- Holds the eye that guides an air-hose conduit past a robot's shoulder.
- Sits on a round housing, 112 mm across, painted and partly covered by a soft band. No holes may be made in it.
- A cable tie, 7.6 × 1.2 mm, goes round the housing and this part.
- Along the housing, a turning part begins 11 mm from the tie's middle.
- The eye: a separate silicone piece with a 16 mm round foot, 12 mm off the housing, and a peg 10 mm across and 5.5 mm long. The fitter turns it to any angle before it is fixed.
- The hose loop tugs and twists it at every swing.
- Steam, splashes, wiping.
- One to an arm, 600 a year.

Silicone is chosen for three reasons: it grips paint without marking it, stands steam, and bonds to the silicone eye with silicone adhesive. It is moulded in one piece.

The saddle is 3 mm thick and follows the 112 mm housing over 70°, which spreads the tie's pull and resists rocking. It is 16 mm long, so it ends 3 mm short of the turning part.

A 16 mm square neck rises to the eye's foot at 12 mm. The tie runs through a slot in the neck's root, 8.2 × 2.4 mm, so it cannot slip off the saddle.

The socket for the peg is round, 10.1 mm across and 6 mm deep. That leaves 0.05 mm a side for adhesive, lets the eye be turned to suit its loop, and keeps 1.4 mm of rubber above the slot.

CAD program (CadQuery, mm):

```python
"""Shoulder holder."""

import math
import cadquery as cq

HOLDER_NECK = 16
SHOULDER_HOLDER_WIDTH = 16  # this holder stands behind the shoulder, on its cover band
EYE_SEAT = 12
EYE_PEG = (10, 5.5)
EYE_GLUE = 0.05
SADDLE, SADDLE_ANGLE = 3, 35
TIE = (7.6, 1.2)

EYE_SOCKET = (EYE_PEG[0] + 2 * EYE_GLUE, EYE_PEG[1] + 0.5)

r = 56
width = SHOULDER_HOLDER_WIDTH

c, s = math.cos(math.radians(SADDLE_ANGLE)), math.sin(math.radians(SADDLE_ANGLE))
outer = r + SADDLE

saddle = (
    cq.Workplane("XY")
    .moveTo(r * c - r, -r * s)
    .lineTo(outer * c - r, -outer * s)
    .threePointArc((SADDLE, 0), (outer * c - r, outer * s))
    .lineTo(r * c - r, r * s)
    .threePointArc((0, 0), (r * c - r, -r * s))
    .close()
    .extrude(width / 2, both=True)
)
neck = cq.Workplane("XY").box(EYE_SEAT - 1, HOLDER_NECK, width, centered=(False, True, True)).translate((1, 0, 0))
slot = cq.Workplane("XY").box(2 * TIE[1], HOLDER_NECK + 4, TIE[0] + 0.6).translate((SADDLE + 0.4, 0, 0))
socket = cq.Workplane("YZ", origin=(EYE_SEAT, 0, 0)).circle(EYE_SOCKET[0] / 2).extrude(-EYE_SOCKET[1])

result = saddle.union(neck).cut(slot).cut(socket)
```
